Sheet metal lies on a row of these supports while a laser cuts it from above. The beam damages them, so they are changed often, by hand.

- Four upright ribs, 4 mm thick, stand at x = ±380 and ±992 from the table's middle. Each has open slots 4 mm wide, every 70 mm, from z 910 down to z 834.
- Side tubes limit the length: inner faces at x = ±1016, tops at z 930.
- The sheet must rest between z 932 and 936.
- Touch the sheet in as few and as small places as possible, and not in line from one support to the next.
- Load: 1200 kg on 59 supports is about 200 N each; allow 600 N for a sheet that is not flat.
- 3360 a year, plus spares.

This is a consumable, so it is a flat strip of bare 3 mm S235, laser cut and nothing more. It drops into the 4 mm slots with 0.5 mm on each side and lifts out by hand at about 4 kg.

It is 2028 mm long, 2 mm short of each side tube, and 100 mm high, which puts its tips at z 934. The upper 24 mm is cut into 51 teeth at 39 mm pitch. Each tip is 3 mm wide, so the sheet touches only 3 x 3 mm spots, and the valleys end level with the ribs.

The row of teeth sits 9.75 mm off centre. Turning every other slat end for end shifts its tips by half a pitch, so one part gives a staggered bed. Even with all 600 N in the middle of the widest span, 760 mm, the 76 mm of solid height sees only about 39 MPa.

The model, in build123d:

```python
"""Slat, drawn from its underside: z 0 here is z 834 in the table."""

from build123d import *

SLAT_Z, SLAT_T, SLAT_L, TOOTH_PITCH, TOOTH_DEPTH = (834, 934), 3, 2028, 39, 24


def size(span):
    return abs(span[1] - span[0])


def front(y):
    """Drawing plane (x, z), facing the front."""
    return Location(Plane.XZ.offset(-y))


def outline(points, r=0):
    with BuildSketch() as sketch:
        with BuildLine():
            Polyline(*points, close=True)
        make_face()
        if r:
            fillet(sketch.vertices(), r)
    return sketch.sketch


def row(length, pitch):
    count = round(length / pitch)
    return [pitch * (k - (count - 1) / 2) for k in range(count)]


def slat_section():
    height, half = size(SLAT_Z), SLAT_L / 2
    tips = [u + TOOTH_PITCH / 4 for u in row(SLAT_L, TOOTH_PITCH)][:-1]
    teeth = [point for u in tips for point in ((u - TOOTH_PITCH / 2, height - TOOTH_DEPTH), (u - 1.5, height), (u + 1.5, height))]
    return outline([(half, 0), (-half, 0), (-half, height - TOOTH_DEPTH), *teeth, (tips[-1] + TOOTH_PITCH / 2, height - TOOTH_DEPTH), (half, height - TOOTH_DEPTH)])


with BuildPart() as part:
    extrude(front(0) * slat_section(), amount=SLAT_T / 2, both=True)

result = part.part
```
